- Hinge pin for the pump lever of a hydraulic hand tool. One joins the lever to its fixed pivot, another joins it to the pump's plunger, and both are the same part.
- The lever is a channel, 17 wide outside, with 2.5 thick walls and Ø8 holes.
- Between the walls sits a steel eye, 11 thick, with a Ø8 hole or an 8.2 wide slot.
- Swing 24°, about once a second while pumping, with a drop of oil now and then.
- Worst load 4.5 kN across the pin, when 400 N is put on a closed lever.
- It must not creep out, yet must come out with hand tools when seals are changed.
- 10,000 a year, exposed to rain and grit.

The load bends the pin between the eye and the lever's walls. Half of 4.5 kN on a 4.5 mm arm gives 10 N m, or about 205 MPa on Ø7.95. Strength is easy. Wear from swinging under load is the harder part, so the pin is 42CrMo4, turned and hardened.

Ø7.95 turns freely in the Ø8 holes. For holding it I choose a DIN 471 circlip at each end, which circlip pliers remove and which needs no head on the pin. Plain symmetry also means it can go in from either side.

The grooves are the standard Ø7.6 x 0.9 mm. Their inner faces are 17.8 mm apart, so the 17 mm lever has a little side play and never pinches. At 22 mm overall, 1.2 mm of pin remains outside each groove to back the clip. Chamfers of 0.5 mm help it into the holes.

CAD program (OpenSCAD, mm):

```openscad
// Lever pin.

$fn = 96;

LEAD = 0.5;
EYE = 8;
AXLE_D = 7.95;
AXLE_L = 22;
CLIP_GROOVE = 7.6;
CLIP_SLOT = 0.9;
CLIP_AT = 8.9;

module ring(outer, inner, start, end) {
    rotate_extrude()
        translate([inner / 2, start])
            square([(outer - inner) / 2, end - start]);
}

// Cylinder about Z, centred, with both ends chamfered
module axle(d, l, lead) {
    hull() {
        cylinder(d = d, h = l - 2 * lead, center = true);
        cylinder(d = d - 2 * lead, h = l, center = true);
    }
}

module pin() {
    difference() {
        axle(AXLE_D, AXLE_L, LEAD);
        for (side = [0, 1])
            mirror([0, 0, side])
                ring(EYE, CLIP_GROOVE, CLIP_AT, CLIP_AT + CLIP_SLOT);
    }
}

pin();
```
